Bottom half of a toy crab's see-through motor box; it closes the box last. Datum: top of the crab's deck at box centre; x left, y rear, z up, mm.
- Deck: bore Ø12.75 at (0,-6.5), 3 deep, with a 1.6 by 1.5 keyway to the rear. Two hooks at y 0, 6 wide and 1.6 thick, outer faces x ±13.4, 0.7 barbs outward at z 7.4, tops z 11.2.
- Motor: upright at (0,-6.5), Ø20 with flats 15 apart, rear face at z 4.6, heel Ø10 by 2. Tags on the rear flat at x ±3.5, z 7.1. It shakes with 3 N and must not rattle.
- Upper half: joint at z 16.2, 56 by 57. Screws 2.2 by 8 come down at (±21.5,-6.5) and (±15,17.3), from seats at z 22 and 14, in towers whose nests, 1.2 deep, take Ø4.4 bosses up to z 20.5 and 12.5. Its side walls carry half sockets at y ±9.5, Ø7 and 1.7 proud, bored Ø3.95, which this half completes.
- Slide switch: rear face y 23.3, underside z 13; knob 2 square, z 15, 2 travel.
- Eye pegs, 7 by 5.5, enter the front at x ±15.5, z 15.7, rising 9°; each can press down with 75 N.

Clear ABS, moulded with 1.2 mm walls, shows the works and is stiff enough to hold the motor. Because this half closes the box, it carries no wiring.

The motor stands on three ribs in a pocket 10 mm high. Four crush ribs stand 0.15 mm into the can to take out play, and the pocket is open toward the tags.

Under the pocket a keyed spigot, cored out to avoid a thick lump, fits the deck. Chamfered windows guide the hooks in, and they snap over ledges at z 7.5.

Four bosses with 1.75 mm pilots take the screws, and two ribs keep the switch up. The joint crosses the eye sockets, so their lower halves draw straight. A cross wall behind each carries the peg's end when the eye is pushed up; when it is pressed down, the end lifts against the upper half. The socket's lip is the weak spot: I estimate it near the limit of ABS at 75 N, to be tested.

CAD program (build123d, mm):

```python
"""Lower shell of the motor box, which the comments call the module; the plate is the crab's deck."""

from functools import cache
from math import cos, radians, sin, tan
from build123d import *

GRIP = 0.05  # the side sockets' bore is this much under its nominal size
HOOK_X, HOOK_W, HOOK_T, HOOK_Z, HOOK_BARB = 13.4, 6, 1.6, 7.5, 0.7  # two hooks hold the module down with 24 N
HOOK_PLAY = 0.1
HOOK_MOUTH = 0.8
WALL, RIB, DRAFT = 1.2, 1, 0.6
BOX_W, BOX_L, BOX_R, BOX_DRAFT = 56, 57, 2.5, 4
NECK_Z = 1
LEDGE_Z = 10.7
SEAM_Z = 16.2
TOP_Z = 31.2
BASE_W, BASE_L, BASE_DRAFT, BASE_R = 52.8, 51, 40, 3
NECK_D = 32
MOTOR_Y = -6.5
CELL_Y = 17.3
PLUG_X = 21.5
SOCKET_Y, SOCKET_D, SOCKET_PROUD, SOCKET_BORE, SOCKET_R = 9.5, 7, 1.7, 4, 0.4
MARK_Y = 1.1
LOWER_MARK = (13.9, 2.2)
FLOOR_Z = NECK_Z + WALL
SPIGOT_D, SPIGOT_L, KEY_W, KEY_H = 12.8, 3.5, 1.5, 1.4  # the keyed spigot locates the module
SCREWS = [(side * x, y, z) for x, y, z in [(PLUG_X, MOTOR_Y, 20.5), (15, CELL_Y, 12.5)] for side in (1, -1)]  # x, y, where the bosses meet
SCREW_D = 2.2
PILOT_D = 1.75
PILOT_FLOORS = (8.5, 3.5)  # front and rear
BOSS_D = 4.4
CRUSH, CRUSH_R, CRUSH_LEAD, POCKET_PLAY = 0.15, 0.6, 2.5, 0.25  # crush ribs stand this far into the motor
MOTOR_D = 20
MOTOR_FLATS = 15
HEEL_D = 10
SEAT_Z, HEEL_Z = 4.6, 1.8  # the can's rear face stands on three ribs, over a recess for its heel
TAG_X = 3.5
POCKET_H, CAN_GRIP, CAN_RIB_X, CAN_RIB_ANGLE = 10, 4.5, 4, 35  # four crush ribs grip the can's lower end over this length
SWITCH_L = 4
SWITCH_H = 4
SWITCH_Y = 23.3
SWITCH_Z = 15
KNOB = 2
THROW = 2
EYE_X, EYE_Y, EYE_Z, EYE_DROOP = 15.5, -32.4, 29, 9  # the middle of the eye's rim
CLIP_WEB = 1.5
PEG_TOP = 11
PEG_W = 7
PEG_H = 5.5
PEG_PLAY = 0.05
LATCH_L = 9
UP = (Align.CENTER, Align.CENTER, Align.MIN)
DOWN = (Align.CENTER, Align.CENTER, Align.MAX)


def lean(height, angle):
    return height * tan(radians(angle))


def level(z):
    return Plane.XY.offset(z)


def motor_outline(play):
    with BuildSketch() as outline:
        Circle(MOTOR_D / 2 + play)
        Rectangle(2 * MOTOR_D, MOTOR_FLATS + 2 * play, mode=Mode.INTERSECT)
    return outline.sketch


def spigot_outline(less=0.0):
    with BuildSketch() as outline:
        Circle((SPIGOT_D - less) / 2)
        Rectangle(KEY_W + 2 * less, SPIGOT_D / 2 + KEY_H + 2 * less, align=(Align.CENTER, Align.MIN))
    return outline.sketch


def eye_place(side):
    """The middle of an eye's rim: z points out of the wall and a little down, x down toward its peg."""
    return Pos(side * EYE_X, EYE_Y, EYE_Z) * Rot(90 + EYE_DROOP, 0, 0) * Rot(0, 0, -90)


def side_sockets(diameter, keep):
    """The half sockets on both side walls; the seam splits them."""
    rim = diameter == SOCKET_D
    sunk = WALL / 2 if rim else 1.5 * WALL  # a rim ends in the wall, a bore passes through it
    with BuildPart() as sockets:
        for side in (1, -1):
            with BuildSketch(Plane.YZ.offset(side * (BOX_W / 2 - sunk))):
                with Locations((SOCKET_Y, SEAM_Z), (-SOCKET_Y, SEAM_Z)):
                    Circle(diameter / 2)
            extrude(amount=side * (SOCKET_PROUD + sunk))
        if rim:
            ends = sockets.edges().group_by(Axis.X)
            fillet(ends[0] + ends[-1], SOCKET_R)
        split(bisect_by=level(SEAM_Z), keep=keep)
    return sockets.part


def wall_mark(z, diameter):
    """A round mark in the left wall; its floor stands upright, so that it draws."""
    with BuildPart() as mark:
        with BuildSketch(Plane.YZ.offset(BOX_W / 2 - lean(abs(z - SEAM_Z) + diameter / 2 + 0.2, BOX_DRAFT))):
            with Locations((MARK_Y, z)):
                Circle(diameter / 2)
        extrude(amount=WALL)
    return mark.part


def front_bores():
    """Sockets for the eye pegs, through wall and saddle. Their sides are upright and the seam crosses both, so each half draws straight."""
    with BuildPart() as bores:
        for side in (1, -1):
            with BuildSketch(Plane(eye_place(side)).offset(-CLIP_WEB)):
                with Locations((PEG_TOP + PEG_H / 2, 0)):
                    Rectangle(PEG_H + PEG_PLAY, 2 * PEG_W)
            extrude(amount=-LATCH_L - 2, taper=DRAFT)
        with BuildSketch(level(SEAM_Z)):
            with Locations((EYE_X, EYE_Y), (-EYE_X, EYE_Y)):
                Rectangle(PEG_W + 2 * PEG_PLAY, 4 * LATCH_L)
        extrude(amount=PEG_H, both=True, taper=DRAFT, mode=Mode.INTERSECT)
    return bores.part


def saddles():
    """Behind each front socket stands a cross wall on two ribs, under the peg's end."""
    back = (eye_place(1) * Pos(PEG_TOP, 0, -CLIP_WEB - LATCH_L)).position.Y
    with BuildSketch(level(SEAM_Z)) as walls:
        with Locations((EYE_X, back), (-EYE_X, back)):
            Rectangle(PEG_W + 2 * RIB + 0.6, LATCH_L, align=(Align.CENTER, Align.MAX))
            with Locations((0, -WALL)):
                Rectangle(PEG_W + 0.6, LATCH_L, align=(Align.CENTER, Align.MAX), mode=Mode.SUBTRACT)
    return walls.sketch


def crush_rib(length, lead=CRUSH_LEAD):
    """A round rib that stands on z = 0 and ends in a cone, which leads the part in."""
    with BuildPart() as rib:
        top = CRUSH_R - lean(length / 2, DRAFT)
        Cone(2 * CRUSH_R - top, top, length, align=UP)
        with Locations((0, 0, length)):
            Cone(top, 0.15, lead, align=UP)
    return rib.part


def can_ribs():
    """Where the crush ribs stand round the motor's axis: two on the front flat, and two that push the can against these."""
    flat, reach = MOTOR_FLATS / 2 + CRUSH_R - CRUSH, MOTOR_D / 2 + CRUSH_R - CRUSH
    return [(side * x, y) for x, y in [(CAN_RIB_X, -flat), (reach * cos(radians(CAN_RIB_ANGLE)), reach * sin(radians(CAN_RIB_ANGLE)))] for side in (1, -1)]


@cache
def lower_body(inset=0.0):
    """Tray on its tapered base; with an inset, the room inside."""
    less = 2 * (inset / cos(radians(BASE_DRAFT)) - lean(inset, BASE_DRAFT))
    with BuildPart() as base:
        with BuildSketch(level(LEDGE_Z + inset)):
            Rectangle(BASE_W - less, BASE_L - less)
        extrude(amount=NECK_Z - LEDGE_Z, taper=BASE_DRAFT)
        fillet(base.edges().group_by(Axis.Z)[1], BASE_R - inset)
        fillet(base.edges().group_by(Axis.Z)[0], 0.8)
    with BuildPart() as body:
        with BuildSketch(level(SEAM_Z)):
            RectangleRounded(BOX_W - 2 * inset, BOX_L - 2 * inset, BOX_R - inset)
        extrude(amount=LEDGE_Z + inset - SEAM_Z, taper=BOX_DRAFT)
        fillet(body.edges().group_by(Axis.Z)[0], 0.3 if inset else 1.1)
        add(base.part)
    return body.part


def switch_notch():
    with BuildPart() as notch:
        with BuildSketch(level(SEAM_Z)):
            with Locations((0, BOX_L / 2)):
                Rectangle(KNOB + THROW + 1, 2 * WALL + 1)
        extrude(amount=SWITCH_Z - KNOB / 2 - 0.3 - SEAM_Z, taper=1)
    return notch.part


def hook_windows(mouth=0.0):
    """The two windows in the floor; or, with a mouth, their chamfers underneath."""
    with BuildPart() as windows:
        with BuildSketch(level(NECK_Z + HOOK_MOUTH)):
            with PolarLocations(HOOK_X + HOOK_PLAY - lean(HOOK_Z - FLOOR_Z, DRAFT), 2):
                Rectangle(HOOK_T + HOOK_BARB + 0.1, HOOK_W + 0.6, align=(Align.MAX, Align.CENTER))
        extrude(amount=-mouth or WALL - HOOK_MOUTH, taper=-40 if mouth else 0)
    return windows.part


motor = Pos(0, MOTOR_Y)
with BuildPart() as pocket:  # motor pocket with a lead-in, seat ribs and crush ribs, open toward the tags
    extrude(level(FLOOR_Z) * motor_outline(POCKET_PLAY + RIB + 0.2), POCKET_H, taper=DRAFT)
    extrude(level(FLOOR_Z) * motor_outline(POCKET_PLAY), POCKET_H, taper=-DRAFT, mode=Mode.SUBTRACT)
    extrude(level(FLOOR_Z + POCKET_H) * motor_outline(POCKET_PLAY + 0.7), -2, taper=25, mode=Mode.SUBTRACT)
    with BuildSketch(level(FLOOR_Z)):
        with Locations((0, MOTOR_FLATS / 2)):
            Rectangle(2 * TAG_X + 3.5, 6)
    extrude(amount=POCKET_H, taper=-DRAFT, mode=Mode.SUBTRACT)
    with BuildSketch(level(SEAT_Z)):
        with PolarLocations(MOTOR_D / 2 - 1.2, 2):
            Rectangle(4, 0.9)
        with Locations((0, -MOTOR_FLATS / 2 + 0.5)):
            Rectangle(0.9, 2.4)
    extrude(amount=FLOOR_Z - SEAT_Z, taper=-DRAFT)
    with Locations(*[(x, y, FLOOR_Z) for x, y in can_ribs()]):
        add(crush_rib(SEAT_Z + CAN_GRIP - FLOOR_Z))
with BuildPart() as inside:
    for x, y, z in SCREWS:
        with Locations((x, y, z)):  # screw bosses, which nest in the towers of the upper shell
            Cone(BOSS_D / 2 + lean(z - NECK_Z, DRAFT), BOSS_D / 2, z - NECK_Z, align=DOWN)
    extrude(saddles(), NECK_Z - SEAM_Z, taper=-DRAFT)
    with BuildSketch(level(HOOK_Z)):  # ledges for the plate's hooks
        with PolarLocations(HOOK_X + HOOK_PLAY + RIB / 2, 2):
            Rectangle(RIB, HOOK_W + 0.4)
    extrude(amount=NECK_Z - HOOK_Z, taper=-DRAFT)
    with BuildSketch(level(SWITCH_Z - SWITCH_H / 2)):  # two ribs keep the switch up in its pocket
        with Locations((1.8, SWITCH_Y - SWITCH_L + 0.3), (-1.8, SWITCH_Y - SWITCH_L + 0.3)):
            Rectangle(0.9, 2 * SWITCH_L + 1, align=(Align.CENTER, Align.MIN))
    extrude(amount=NECK_Z - SWITCH_Z + SWITCH_H / 2, taper=-DRAFT)
    with BuildPart(mode=Mode.INTERSECT):
        add(lower_body(WALL / 2))
        with Locations((0, 0, SEAM_Z)):
            Box(BOX_W, BOX_L, TOP_Z, align=UP)
with BuildPart() as neck:
    with BuildSketch(Plane.XZ):
        outer = NECK_D / 2
        Polygon((outer - RIB, 0), (outer - 0.1, 0), (outer, NECK_Z), (outer - RIB - 0.1, NECK_Z), align=None)
    revolve(axis=Axis.Z)
    extrude(motor * spigot_outline(), NECK_Z, taper=-3)
    extrude(motor * spigot_outline(), 1 - SPIGOT_L)
    extrude(level(1 - SPIGOT_L) * motor * spigot_outline(), -1, taper=15)
with BuildPart() as shell:
    add(lower_body())
    add(side_sockets(SOCKET_D, Keep.BOTTOM))
    add(lower_body(WALL), mode=Mode.SUBTRACT)
    add(inside.part)
    add(neck.part)
    with Locations(motor):
        add(pocket.part)
    with Locations((0, MOTOR_Y, FLOOR_Z)):  # room for the motor's heel
        Cylinder(HEEL_D / 2 + POCKET_PLAY, FLOOR_Z - HEEL_Z, align=DOWN, mode=Mode.SUBTRACT)
    with Locations((0, MOTOR_Y, -SPIGOT_L)):  # the spigot is cored out
        Cone(SPIGOT_D / 2 - WALL, SPIGOT_D / 2 - WALL - 0.1, SPIGOT_L + HEEL_Z - WALL, align=UP, mode=Mode.SUBTRACT)
    add(hook_windows(), mode=Mode.SUBTRACT)
    add(hook_windows(HOOK_MOUTH), mode=Mode.SUBTRACT)
    for x, y, z in SCREWS:
        deep = z - (PILOT_FLOORS[0] if y == MOTOR_Y else PILOT_FLOORS[1])
        with Locations((x, y, z)):
            Cone(PILOT_D / 2 - lean(deep, DRAFT), PILOT_D / 2, deep, align=DOWN, mode=Mode.SUBTRACT)
            Cone(PILOT_D / 2, SCREW_D / 2 + 0.1, 0.5, align=DOWN, mode=Mode.SUBTRACT)
    add(side_sockets(SOCKET_BORE - GRIP, Keep.BOTTOM), mode=Mode.SUBTRACT)
    add(front_bores(), mode=Mode.SUBTRACT)
    add(switch_notch(), mode=Mode.SUBTRACT)
    add(wall_mark(*LOWER_MARK), mode=Mode.SUBTRACT)

result = shell.part
```
